- Carries a single-board computer over a USB hub, inside a small robot.
- Datum: middle of the four outer posts, on their upper ends.
- Posts below, all level, with M2.5 threads: (±43, ±35) and (-6, 35).
- The computer stands 5 mm above the plate on threaded spacers with M2.5 studs. Its holes are at (±43, -35) and (±43, 23).
- The hub's sockets lie within x = 0.75 to 36.25 and y = 24 to 41. They end 1.5 mm below the posts' upper ends, so nothing may hang down over them.
- Load: about 0.15 kg, shaken by walking. Computer and hub give off about 10 W, and air should pass between them.
- Yearly need: 500.

Two of the computer's holes lie straight over posts. There the spacer's stud goes through the plate into the post, and one 2.7 mm hole serves both. The other two, at y = 23, have no post beneath them, so the plate has 4.2 mm holes there for M2.5 clinch nuts. The spacers' studs reach 3.5 mm below the plate there, but the nuts and studs stand at least 3.6 mm to the side of the hub's sockets. These holes are drilled to size, because the nuts hold by their fit.

The load is only 1.5 N on five posts. A flat blank of 1.5 mm aluminium 5052-H32 is ample, laser-cut and anodised, with no folds that could touch the hub.

At 96 x 80 mm it leaves 5 mm from each corner post's centre to the edges. A 68 x 54 window lets warm air rise from the hub. The frame that remains is 13 to 14 mm wide, enough for the nuts.

The model, in build123d:

```python
"""Computer plate."""

from build123d import *

T = BEND_R = 1.5  # sheet thickness; this plate has no bends
M25_CLEAR = 2.7
CLINCH_HOLE = 4.2
POST_Y, FRONT_POST_X, HUB_FRONT_X, REAR_POST_X = 35, -16, 21, 70
SHELF = (96, 80)
SHELF_WINDOW = (68, 54)
COMPUTER_HOLE_Y = 23


def holes(spots, diameter):
    with BuildSketch() as pattern:
        with Locations(*spots):
            Circle(diameter / 2)
    add(pattern.sketch, mode=Mode.SUBTRACT)


def window(at, size, angle=0, radius=1):
    with BuildSketch() as shape:
        with Locations(at):
            RectangleRounded(*size, radius, rotation=angle)
    add(shape.sketch, mode=Mode.SUBTRACT)


FRONT_POSTS, HUB_FRONT_POSTS, REAR_POSTS = ([(x, -POST_Y), (x, POST_Y)] for x in (FRONT_POST_X, HUB_FRONT_X, REAR_POST_X))
COMPUTER_SPOTS = [(x, y) for y in (-POST_Y, COMPUTER_HOLE_Y) for x in (FRONT_POST_X, REAR_POST_X)]
SHELF_X = (FRONT_POST_X + REAR_POST_X) / 2

with BuildPart() as plate:
    with BuildSketch():
        RectangleRounded(*SHELF, 4)
        window((0, 0), SHELF_WINDOW, radius=4)
        holes([(x - SHELF_X, y) for x, y in FRONT_POSTS + HUB_FRONT_POSTS[1:] + REAR_POSTS], M25_CLEAR)
        holes([(x - SHELF_X, y) for x, y in COMPUTER_SPOTS[2:]], CLINCH_HOLE)
    extrude(amount=T)

result = plate.part
```
